Purpose: fix the lower left wing of a cart's formed column shell to its steel spine, and line up the shells that meet there.

- Datum: heights from the floor, x from the centre plane, depth from the joint plane where front shell and rear covers meet.
- Front shell: 3 mm wall, from 400.4 mm up. Half width at the joint: 141 mm at 400, 131 at 430, 120 at 490, 108 at 560.
- Shoulder shell below: 3 mm wall, ends at 400.
- Rear covers: 3 mm wall, half width 130 at 430, 120 at 490, 111 at 545; the upper one begins at 545.
- Spine: 3 mm ears with upright slots, 4.5 mm wide, at x 87, heights 414 and 524. Their front faces lie 15.6 and 18.5 mm ahead of the joint plane. Access is from behind.
- Load: the shell's weight, under 10 N, and hands pushing.
- 100 a year; nothing may show outside.

Four shells meet here, and formed walls never match exactly, so each needs a guide from inside. One printed piece can hold them all; PA12 powder needs no tool for its curves.

A 2.5 mm skin follows the inside of the front shell from 400 to 571 mm and is bonded there with a 0.15 mm glue line. Two solid blocks, 12 by 14 mm, reach back from the shell to the spine's ears. M4 inserts sit in their 5 mm holes, and the screws come from behind through the slots, which leave room to set the height.

A tongue hangs 10 mm down inside the shoulder. It runs 0.4 mm off the wall and tapers by 1.5 mm at its tip, so the shell finds its place when lowered. A second tongue stands 5 mm behind the joint plane, 3 mm thick at its root, and guides both rear covers. The skin begins at x 81, where the blocks do.

The part in FreeCAD (millimetres):

```python
"""Left lower frame. The front faces -y, z is the height from the floor, and the joint plane lies at y = -248."""

import math
import FreeCAD as App
import Part
from FreeCAD import Vector

WALL = 3  # formed ABS
WAIST = 49  # half the straight side of the base's slot-shaped plan
SKIRT_Z, SEAM_Z = 34, 194
SEAM_R = 256
COLUMN_Z = 400  # joint of shoulder and column
SHOULDER_INSET = (4, 4.1, 4.5, 5.3, 9, 14, 23, 36, 49.5, 61, 70, 75, 77)  # at the column's foot, in even steps from the front to the side
TONGUE_T = 3
TONGUE_LAP = 10
SEAM = 0.4  # gap between two shells
GLUE = 0.15  # bond line
LEAN = 1.5
FRONT_Y, SPLIT_Y = -301, -248  # the column's face at its foot; the joint of its front and back
COLUMN = [  # z, radius of the face, half width at the crease, half width at the joint, radius of the crease
    (400, 240, 108, 141, 50), (430, 262, 108, 131, 30), (490, 292, 104, 120, 18), (560, 292, 98, 108, 15), (620, 292, 92, 99, 14),
    (670, 292, 91, 97, 14), (710, 292, 97, 106, 14), (745, 292, 116, 131, 18), (776, 292, 139, 163, 40), (793, 292, 150, 182, 90)]
PAST = 4  # the shells' bodies run on past their trimmed edges
SUPPORT_Z, SUPPORT_TOP = 545, 664
BACK = [(280, 117, 84), (350, 124.5, 83), (400, 130, 82), (430, 130, 81), (490, 120, 80), (SUPPORT_Z, 111, 79)]  # z, half width at the joint and at the back
SUPPORT = [  # z, half width at the joint, at the shoulder and at the back, y of the shoulder and of the back
    (SUPPORT_Z, 111, 98, 79, -226, -198), (585, 104, 93, 78, -220, -189), (610, 101, 93, 79, -212, -167), (628, 101, 95, 80, -203, -136),
    (643, 101, 97, 81, -195, -100), (656, 101, 98, 82, -189, -74), (SUPPORT_TOP, 101, 98, 83, -187, -68)]
FRAME_X, FRAME_T, FRAME_BLOCK, FRAME_ENDS = 87, 2.5, (12, 14), (570, 720)  # the frames in the column's wings
RING_R = 292
PLATE_Z = 100
PLATE_T = 5
POST_H = 140
DECK_T = 5
THICK = 6
MEDIUM = 3
SPINE_Y = -269.5
TUBE = (40, 20, 2)
FRAME_SCREWS = [(x, z) for x in (FRAME_X, -FRAME_X) for z in (158, 268, 475)]
BACK_SEAT = (14, 0.6)  # spot face in the formed cover
PLATE_TOP = PLATE_Z + PLATE_T
DECK_Z = PLATE_TOP + POST_H
DECK_TOP = DECK_Z + DECK_T
STANDOFF_H = PLATE_Z - SKIRT_Z - WALL
SPINE_Z = DECK_TOP + THICK
TUBE_BACK = TUBE[1] / 2
SENSOR_BACK = TUBE_BACK + MEDIUM
COVER_BACK = SENSOR_BACK + STANDOFF_H + WALL - BACK_SEAT[1]


def sin(degrees):
    return math.sin(math.radians(degrees))


def cos(degrees):
    return math.cos(math.radians(degrees))


def tan(degrees):
    return math.tan(math.radians(degrees))


def face_y(z):
    return FRONT_Y - (z - COLUMN_Z) * tan(LEAN)


def spine_y(z, behind=0):
    """The y of a plane that lies so far behind the spine's middle."""
    return SPINE_Y - (z - SPINE_Z) * tan(LEAN) + behind / cos(LEAN)


SPINE = App.Placement(Vector(0, SPINE_Y, SPINE_Z), App.Rotation(Vector(1, 0, 0), LEAN))


def smooth(rows, step):
    """Rows at even heights, on curves through the given ones that never overshoot them."""
    rates = [[(v - u) / (b[0] - a[0]) for u, v in zip(a, b)] for a, b in zip(rows, rows[1:])]
    slopes = [rates[0], *([2 * p * q / (p + q) if p * q > 0 else 0 for p, q in zip(a, b)] for a, b in zip(rates, rates[1:])), rates[-1]]
    count, out = round((rows[-1][0] - rows[0][0]) / step), []
    for i in range(count + 1):
        z = rows[0][0] + (rows[-1][0] - rows[0][0]) * i / count
        k = min(sum(r[0] <= z for r in rows), len(rows) - 1) - 1
        h = rows[k + 1][0] - rows[k][0]
        t = (z - rows[k][0]) / h
        out.append([(1 + 2 * t) * (1 - t) ** 2 * a + t * (1 - t) ** 2 * h * p + t * t * (3 - 2 * t) * b + t * t * (t - 1) * h * q
                    for a, b, p, q in zip(rows[k], rows[k + 1], slopes[k], slopes[k + 1])])
    return out


def run_on(rows):
    """The rows with the first and last moved straight on, so that a body runs out past its shell's ends."""
    def on(end, near):
        return [e + (e - n) * PAST / abs(end[0] - near[0]) for e, n in zip(end, near)]
    return [on(rows[0], rows[1]), *rows[1:-1], on(rows[-1], rows[-2])]


def left_of(a, b):
    way = (b - a).normalize()
    return Vector(-way.y, way.x, 0)


def inner_side(sides, heights, k, wall):
    """The k-th of a stack of lines, moved to its left so far that the wall is true on a slope."""
    below, above = max(k - 1, 0), min(k + 1, len(sides) - 1)
    inward = left_of(*sides[k])
    slopes = [inward.dot(a - b) / (heights[above] - heights[below]) for a, b in zip(sides[above], sides[below])]
    return [p + inward * (wall * math.hypot(1, slope)) for p, slope in zip(sides[k], slopes)]


def at_y(a, b, y):
    return a + (b - a) * ((y - a.y) / (b.y - a.y))


def flipped(point):
    return Vector(-point.x, point.y, 0)


def stations():
    """Round the base from the back, counter-clockwise: a centre, the way out from it, and the shoulder's inset there."""
    steps = len(SHOULDER_INSET) - 1
    half = [(Vector(0, -WAIST, 0), Vector(sin(90 * k / steps), -cos(90 * k / steps), 0), inset) for k, inset in enumerate(SHOULDER_INSET)]
    half += [(Vector(0, WAIST * k / 2, 0), Vector(1, 0, 0), SHOULDER_INSET[-1]) for k in (-1, 0, 1)]
    half += [(Vector(0, WAIST, 0), Vector(cos(90 * k / steps), sin(90 * k / steps), 0), SHOULDER_INSET[-1]) for k in range(steps + 1)]
    return [(centre, flipped(out), inset) for centre, out, inset in half[:0:-1]] + half[:-1]


def inner_ring(outline, z, wall):
    """The points of outline(z), moved inward so far that the wall is true on the slope."""
    points, above = outline(z), outline(z + 1)
    inward = [left_of(points[k - 1], points[(k + 1) % len(points)]) for k in range(len(points))]
    return [p + n * (wall * math.hypot(1, n.dot(q - p))) for p, q, n in zip(points, above, inward)]


def ring_section(outline, z, wall):
    points = inner_ring(outline, z, wall)
    curve = Part.BSplineCurve()
    curve.interpolate(Points=points, PeriodicFlag=True, Parameters=[float(k) for k in range(len(points) + 1)])
    return Part.Wire([curve.toShape()]).translated(Vector(0, 0, z))


def shoulder_outline(z):
    """Straight up the front, and curving inward elsewhere."""
    t = (z - SEAM_Z) / (COLUMN_Z - SEAM_Z)
    return [centre + out * (SEAM_R - inset * t + 0.3 * (inset - SHOULDER_INSET[0]) * t * (1 - t)) for centre, out, inset in stations()]


def column_body(wall=0):
    """The column's front; with a wall the room in it."""
    rows = run_on(smooth(COLUMN, 14))
    heights = [row[0] for row in rows]
    sides = [(Vector(crease, face_y(z) + r - math.sqrt(r * r - crease**2), 0), Vector(joint, SPLIT_Y, 0)) for z, r, crease, joint, _ in rows]
    sections = []
    for k, (z, r, _, _, rounding) in enumerate(rows):
        a, b = inner_side(sides, heights, k, wall)
        centre, way, inward = Vector(0, face_y(z) + r, 0), (b - a).normalize(), left_of(a, b)
        radius = rounding - wall
        # centre of the rounded crease, tangent to the face and to the side
        start = a + inward * radius
        along = (centre - start).dot(way)
        hub = start + way * (along - math.sqrt(along**2 - (centre - start).Length ** 2 + (r - wall - radius) ** 2))
        out = (hub - centre).normalize()
        rim = hub + out * radius
        middle = hub + (out - inward).normalize() * radius
        side = hub - inward * radius
        end = at_y(a, b, SPLIT_Y + PAST)
        curves = [
            Part.Arc(flipped(rim), Vector(0, face_y(z) + wall, 0), rim),
            Part.Arc(rim, middle, side),
            Part.LineSegment(side, end),
            Part.LineSegment(end, flipped(end)),
            Part.LineSegment(flipped(end), flipped(side)),
            Part.Arc(flipped(side), flipped(middle), flipped(rim)),
        ]
        sections.append(Part.Wire([curve.toShape() for curve in curves]).translated(Vector(0, 0, z)))
    return Part.makeLoft(sections, True, False, False, 8)


def column_frame(outline, screws, *more):
    """A skin for the left wing of the column's front, cut to the outline, with blocks for the screws and what more is given."""
    corners = [Vector(x, SPLIT_Y, z) for x, z in outline]
    body = Part.Face(Part.makePolygon(corners + corners[:1])).extrude(Vector(0, -100, 0))
    body = body.cut(column_body(WALL + GLUE + FRAME_T))
    blocks, holes = [], []
    for x, z in screws:
        block = Part.makeBox(FRAME_BLOCK[0], 40, FRAME_BLOCK[1], Vector(x - FRAME_BLOCK[0] / 2, TUBE_BACK - 40, z - FRAME_BLOCK[1] / 2))
        hole = Part.makeCylinder(5 / 2, 10, Vector(x, TUBE_BACK - 10, z), Vector(0, 1, 0))
        blocks.append(block.transformed(SPINE.toMatrix()))
        holes.append(hole.transformed(SPINE.toMatrix()))
    for shape in [*blocks, *more]:
        body = body.fuse(shape)
    body = body.removeSplitter().common(column_body(WALL + GLUE))
    for hole in holes:
        body = body.cut(hole)
    return body.removeSplitter()


FRAME_EDGE = FRAME_X - FRAME_BLOCK[0] / 2


def make_left_lower_frame():
    """Bonded in the column's front and screwed to the spine; its tongues line up shoulder, column back and basket support"""
    rows = [row for row in smooth([*BACK, (SUPPORT[1][0], SUPPORT[1][1], SUPPORT[1][3])], 14) if COLUMN_Z + 2 < row[0] < FRAME_ENDS[0] + 2]
    sections = {"land": [], "tongue": []}
    for z, joint, back in rows:
        slant = (joint - back) / (spine_y(z, COVER_BACK) - SPLIT_Y)
        x = joint - (WALL + SEAM) * math.hypot(1, slant)
        land = [(x - 5, 0), (x - 5, -FRAME_T), (x + 20, -FRAME_T), (x + 20, 0)]
        tongue = [(x - 3.5, 0), (x - 0.5, 0), (x - 5 * slant - 1, 5), (x - 5 * slant - 3.5, 5)]
        for name, corners in (("land", land), ("tongue", tongue)):
            points = [Vector(u, SPLIT_Y + v, z) for u, v in corners]
            sections[name].append(Part.makePolygon(points + points[:1]))
    low, top = COLUMN_Z + SEAM / 2, rows[-1][0]
    skin = column_frame([(FRAME_EDGE, low), (RING_R, low), (RING_R, top), (FRAME_EDGE, top)], FRAME_SCREWS[:2],
                        Part.makeLoft(sections["land"], True, False, False, 8))
    rings = [ring_section(shoulder_outline, COLUMN_Z, WALL + SEAM + lead).translated(Vector(0, 0, SEAM / 2 - drop))
             for drop, lead in ((TONGUE_LAP, 1.5), (TONGUE_LAP / 2, 0), (0, 0))]
    part = Part.makeLoft(rings, True, True)
    room = Part.Face(ring_section(shoulder_outline, COLUMN_Z, WALL + SEAM + TONGUE_T + 1))
    for way in (1, -1):
        part = part.cut(room.extrude(Vector(0, 0, way * TONGUE_LAP)))
    part = part.common(Part.makeBox(RING_R, 100, 2 * TONGUE_LAP, Vector(FRAME_EDGE, SPLIT_Y - 100, COLUMN_Z - TONGUE_LAP)))
    part = part.fuse(skin).removeSplitter()
    part = part.fuse(Part.makeLoft(sections["tongue"], True, False, False, 8))
    return part.removeSplitter()


result = make_left_lower_frame()
Part.show(result)
```
